The hollow sheet-steel leg of a measuring bridge stands on an aluminium foot. This part closes the leg's lower end and joins the two. Datum: centre of the joint; x across, y along; mm.

- The leg's walls are welded round it; inside they measure 229.2 (x) by 403.2 (y).
- The foot offers four M8 bolts from below at (±70, ±180).
- It is located by two 6 mm steel pins, pressed in here, at (100, 140) and (−100, −140).
- Switches, air manifold, read head and cables rise from the foot within x −69 to 88 and y ±127, and must stay reachable.
- It passes 1.2 kN of weight and a tilting moment of 300 N m along y into the foot, which is flat, and must not rock on it.
- 60 a year.

It has to weld to sheet steel, so it is S235, laser-cut from plate to the leg's inside size.

Welding pulls any plate out of flat. The joint face is therefore ground after welding, and only then are the bolt and pin holes made, square to the finished face. That needs a plate with some depth: 12.3 mm leaves the M8 threads about one and a half diameters and gives the pins a firm seat.

A window of 184 x 260 mm clears everything that rises from the foot. It leaves about 72 mm of plate at front and rear, where the bolts pull, and a 23 mm frame along the sides. The window's corners have 8 mm radii.

The pins stand on a diagonal, 344 mm apart. A long spacing turns the same play into a smaller angle.

CAD program (FreeCAD, mm):

```python
"""Leg sole. The origin lies 40 below the centre of the joint: the joint face is at z = 40, and the plate rises from there."""

import FreeCAD as App
import Part
from FreeCAD import Vector


def pm(size, centre=0):
    return centre - size, centre + size


def grid(*along):
    """All points from the given values of x, y and z."""
    xs, ys, zs = (v if isinstance(v, (tuple, list)) else (v,) for v in along)
    return [Vector(x, y, z) for x in xs for y in ys for z in zs]


LEG_SHEET = 3.42
DOWEL_D = 6
CUTTER_R = 8
REACH = 40
FOOT_BOLTS, FOOT_DOWELS = grid(pm(70), pm(180), REACH), [Vector(100, 140, REACH), Vector(-100, -140, REACH)]
LEG_W = 236
LEG_PLATE_T = 12.3
TOE_Y = 205
LEG_INSIDE = LEG_W - 2 * LEG_SHEET
LEG_WINDOW_W = 184
LEG_WINDOW_L = 260


def block(width, length):
    """A box of the plate's thickness, centred on the z axis."""
    return Part.makeBox(width, length, LEG_PLATE_T, Vector(-width / 2, -length / 2, REACH))


def drill(shape, points, d, depth):
    return shape.cut([Part.makeCylinder(d / 2, depth, p) for p in points])


sole = block(LEG_INSIDE, 2 * (TOE_Y - LEG_SHEET))
window = block(LEG_WINDOW_W, LEG_WINDOW_L)
upright = [e for e in window.Edges if abs(e.Length - LEG_PLATE_T) < 1e-6]
sole = sole.cut(window.makeFillet(CUTTER_R, upright))
sole = drill(sole, FOOT_BOLTS, 8, LEG_PLATE_T)
sole = drill(sole, FOOT_DOWELS, DOWEL_D, LEG_PLATE_T)

result = sole
Part.show(result)
```
